A clamp's sliding jaw needs a guide that runs on a threaded rod. Datum: the front face of the jaw's boss, with "forward" toward the opposite jaw.

- **Rod:** steel Acme thread, 15.875 mm over its crests, 3.175 mm pitch, lightly oiled.
- **Jaw:** aluminium boss with an 18 H7 bore running 18.5 mm back from the datum, its front edge countersunk to 18.6 mm. A washer bears on the boss's back face and must not touch the guide.
- **Room in front:** with the clamp shut, 12.9 mm, the last 6.2 of it inside a 21.1 mm recess.
- **Load:** the work presses on the jaw with 1.5 kN, 41.5 mm off the rod's axis. The jaw must slide by hand, stay nearly square and lose little force to friction.
- **Motion:** while clamping, the jaw moves forward; a hand draws it back.
- **Exposure:** rain and grit.
- **Quantity:** 8,000 a year.

The offset load puts 1,500 × 0.0415 = 62 Nm on the guide, so length is what counts. I fill the room in front: a 12.5 mm nose, 0.4 mm short of touching, plus 18 mm in the boss, which ends 0.5 mm before the washer. The 28.5 mm of straight bore brings the force at each end down to about 2.2 kN.

Hard-drawn phosphor bronze runs well on steel crests. The nose keeps the surface of 20.64 mm tube; the bore and seat are turned in one chucking. The 16 mm bore leaves 0.125 mm of play, about a quarter of a degree. A 1 mm ramp at each end lets it ride over the crests.

The seat is 18.023 to 18.041 mm, always tight in an H7 bore, so the sleeve follows when the jaw is drawn back. While clamping, friction drives the 1.3 mm shoulder against the boss. At full load one crest may still mark the bore.

The part in FreeCAD (millimetres):

```python
"""Sleeve.

z runs backward from the nose's front end, so the front face of the jaw's boss lies at z = 12.5.
Only RIM_Z and BACK_Z, the boss's front and back faces, count from the jaw's gripping plane.
"""

import FreeCAD as App
import Part
from FreeCAD import Vector

RIM_Z = 3.5
BACK_Z = 22
BOSS_H = BACK_Z - RIM_Z
SLEEVE_BORE, SLEEVE_SEAT_D, SLEEVE_NOSE_D = 16, 18, 20.64  # the nose is 13/16 inch tube
SLEEVE_SEAT_L, SLEEVE_NOSE_L = BOSS_H - 0.5, 12.5  # it ends short of the washer
SLEEVE_LEAD = 0.3
RAMP_L, RAMP_H = 1, 0.1  # at both ends of its bore, to ride over the crests
SLEEVE_L = SLEEVE_SEAT_L + SLEEVE_NOSE_L
SLEEVE_D = SLEEVE_SEAT_D + 0.03

bore, nose, seat = SLEEVE_BORE / 2, SLEEVE_NOSE_D / 2, SLEEVE_D / 2
points = [Vector(x, 0, z) for x, z in [
    (bore, RAMP_L), (bore + RAMP_H, 0), (nose - SLEEVE_LEAD, 0), (nose, SLEEVE_LEAD), (nose, SLEEVE_NOSE_L),
    (seat, SLEEVE_NOSE_L), (seat, SLEEVE_L - RAMP_L), (seat - SLEEVE_LEAD, SLEEVE_L),
    (bore + RAMP_H, SLEEVE_L), (bore, SLEEVE_L - RAMP_L),
]]
profile = Part.Face(Part.makePolygon(points + points[:1]))
sleeve = profile.revolve(Vector(0, 0, 0), Vector(0, 0, 1), 360)

result = sleeve
Part.show(result)
```
